Job: cover the right side of a delivery robot's aluminium frame, keep rain out and back an advertising poster.

Datum: mid-length of the frame, at ground level; x forward, z up, in mm.

- Front and rear panels stand 502 apart and 3 proud of the frame. The frame's top is at z 543; the deck that lies on it stands 3 proud too.
- Posts with 5 mm wide slots are centred at x ±241. The top rail's slot is at z 533.
- The tray's upright side has 4.1 mm holes at x ±140 and ±205, z 185.
- The poster frame outside takes 2.2 mm tapping screws from behind, at x ±241, z 310 and 470, and at x ±130, z 533. Their heads are 4.2 across.
- Two 17 mm axles pass at x 216 and -174, z 128. Hide the chassis down to about their height.
- Tyres run 27 outside the frame's face.

The side is sealed to the frame and lives between -10 and 35 °C. Forty a year.

A sealed joint 502 mm long must survive 45 K of temperature change. An ASA sheet would grow about 502 × 72e-6 × 45 = 1.6 mm more than the aluminium frame. I therefore use 1 mm 5052-H32, which grows with it.

The wall is flat, so laser cutting makes the whole shape, followed by white powder coat with the holes masked. It measures 501 x 415.5 mm and lies inside the 3 mm deep border of the end panels and the deck, which leaves 2 mm of depth for sealant. A wall of 502 x 416 mm would fill that border from edge to edge, with no gap for the cutting tolerance or for the powder coat, which adds about 0.1 mm to each edge. I therefore leave 0.5 mm at each end and at the top. The coat takes 0.1 mm of it; the other 0.4 mm is for the cutting tolerance, and sealant fills what remains.

Six 2.5 mm holes pass the poster frame's screws from behind. Their heads drop into the posts' and rail's slots, which also locates the wall. Four 4.1 mm holes match the tray for blind rivets.

The lower edge is at z 127, just under the axles' centres. Two notches of 13 mm radius leave 4.5 mm round each axle. The bottom corners are rounded to 4 mm.

CAD program (FreeCAD, mm):

```python
"""Right wall, drawn flat as seen from outside: x forward from the frame's mid-length, y up from the ground, z outward from the wall's outer face."""

import FreeCAD as App
import Part
from FreeCAD import Vector

WHEELBASE = 390
TYRE_D = 256
AXLE_Z = TYRE_D / 2
FRONT, REAR = 230, -272  # ends of the frame, from the middle between the axles
PROFILE = 20
TOP_Z = 543
RAIL_Z = TOP_Z - PROFILE / 2
MID_X = (FRONT + REAR) / 2
WALL_T = 1  # aluminium, so that it grows with the frame that it is bonded to
WALL_BOTTOM = 127
WALL_GAP = 0.5  # to each end panel and the deck, for cutting tolerance and powder coat
POSTER_POST_ZS = (310, 470)
POSTER_TOP_XS = (-130, 130)  # from the middle
TAPPING_HOLE = 2.5
RIVET_HOLE = 4.1
SIDES = (-1, 1)
WALL_RIVET_HOLES = [(u, 185) for u in (-205, -140, 140, 205)]
FRAME_L = FRONT - REAR
POSTER_HOLES = [(end * (FRAME_L - PROFILE) / 2, z) for end in SIDES for z in POSTER_POST_ZS] + [(u, RAIL_Z) for u in POSTER_TOP_XS]
side = -1


def hole(x, y, radius):
    cylinder = Part.makeCylinder(radius, WALL_T + 2, Vector(x, y, -WALL_T - 1))
    cylinder.rotate(Vector(x, y, 0), Vector(0, 0, 1), -90)  # seam down, clear of the wall at the open axle cutouts
    return cylinder


wall = Part.makeBox(
    FRAME_L - 2 * WALL_GAP,
    TOP_Z - WALL_GAP - WALL_BOTTOM,
    WALL_T,
    Vector(-FRAME_L / 2 + WALL_GAP, WALL_BOTTOM, -WALL_T),
)
bottom_corners = [e for e in wall.Edges if abs(e.CenterOfMass.y - WALL_BOTTOM) < 1e-6 and abs(e.Length - WALL_T) < 1e-6]
wall = wall.makeFillet(4, bottom_corners)

holes = [hole(-side * (end * WHEELBASE / 2 - MID_X), AXLE_Z, 13) for end in SIDES]  # over the axles
holes += [hole(x, y, TAPPING_HOLE / 2) for x, y in POSTER_HOLES]
holes += [hole(x, y, RIVET_HOLE / 2) for x, y in WALL_RIVET_HOLES]

result = wall.cut(holes).removeSplitter()
Part.show(result)
```
